Electronics sit above the hot chamber of a small oven, and this part lies between them on the chamber's flat steel roof. Datum: x from the centre, y from the roof's front edge, heights from the roof.

- Roof at about 200 °C; no more than 60 W may pass upward.
- Side insulation stands at x ±123.6. The rear insulation, level with the roof, ends at y 183.5 and is to be covered.
- Two sensor bushes, 10 mm across, at x ±40, y 68.5.
- Thermal cut-out at x -70, y 113.5: body 16 across and 13 high on a flange 32 long in x. Live tabs rise above the body and must stay clear of anything that conducts.
- An upright sheet wall 140 wide rises at y 170.5, with a duct behind it.
- Cables are taped on top; the part must shed no dust.
- 3,000 a year.

At 200 °C, with live parts near, I want a light mineral insulation that keeps its shape. Ceramic fibre board does that, and it comes faced with foil, which holds the fibres in at the faces and gives tape a surface. It leaves the cut edges bare, and bare fibre sheds dust when it is rubbed or shaken, which the brief forbids. So before the board is fitted, every cut edge, in the holes, slot and notch too, is brushed with colloidal silica hardener and dried; that binds the fibres and puts no metal near the live tabs. Dust from the hardened edges is still to be tested.

The thickness is 12 mm. With about 0.08 W/mK over 0.045 m² and a difference of 160 °C, that passes some 48 W. It also keeps the foil 1 mm below the top of the cut-out's body, and so below the live tabs.

The outline is 247.2 x 183.5 mm, up to the side boards and over the rear ones. Routing needs no tool of its own, and its cutter sets the 3.5 mm inside corners. The bushes get 12 mm holes. The cut-out gets a slot of 38 x 22 mm, 3 mm clear of flange and body. A notch 147 mm wide at the rear passes the sheet wall; the extra 3.5 mm at each end keeps the wall's corners out of the cutter's radius.

CAD program (build123d, mm):

```python
"""Roof insulation. It lies on the roof at z = 0; the roof's front edge, the brief's y = 0, is at y = 45.5 here."""

from build123d import *

SIDES = (-1, 1)
STEEL = 1.0
STAINLESS = 0.8
SEAM_Z = 75
CHAMBER_HALF = 122
WALL_X = CHAMBER_HALF + STAINLESS
MOUTH_Y = 19.5
HOOD_T = 0.5
ROOF_Z = 102
CHAMBER_Y = 216.5
EAVE_Z = SEAM_Z + STEEL
KNEE_Y = MOUTH_Y + ROOF_Z - EAVE_Z
LAGGING = 12
SHROUD_W = 124
SHROUD_LAP = 8
ROUTED_R = 3.5  # inside corners of fibre board
LAGGING_X = WALL_X + STAINLESS
LAGGING_Y = CHAMBER_Y + HOOD_T + LAGGING
MIDDLE_Y = 114
HEATER_PITCH = 90
HEATER_Y = [MIDDLE_Y + s * HEATER_PITCH / 2 for s in SIDES]
SENSORS = [(s * 40, MIDDLE_Y) for s in SIDES]
CUTOUT_X = -70
CUTOUT_Y = HEATER_Y[1]
CUTOUT_D = 16
CUTOUT_L = 32

with BuildPart() as board:
    with BuildSketch():
        with Locations((0, (KNEE_Y + LAGGING_Y) / 2)):
            Rectangle(2 * LAGGING_X, LAGGING_Y - KNEE_Y)
        with Locations(SENSORS):
            Circle(LAGGING / 2, mode=Mode.SUBTRACT)
        with Locations((CUTOUT_X, CUTOUT_Y)):
            SlotOverall(CUTOUT_L + LAGGING / 2, CUTOUT_D + LAGGING / 2, mode=Mode.SUBTRACT)
        with Locations((0, CHAMBER_Y - HOOD_T + LAGGING)):  # the upright sheet wall and the duct behind it rise through here
            RectangleRounded(SHROUD_W + 2 * (SHROUD_LAP + ROUTED_R), 2 * LAGGING, ROUTED_R, mode=Mode.SUBTRACT)
    extrude(amount=LAGGING)  # all cut edges are then brushed with colloidal silica hardener, which binds their fibres

result = board.part
```
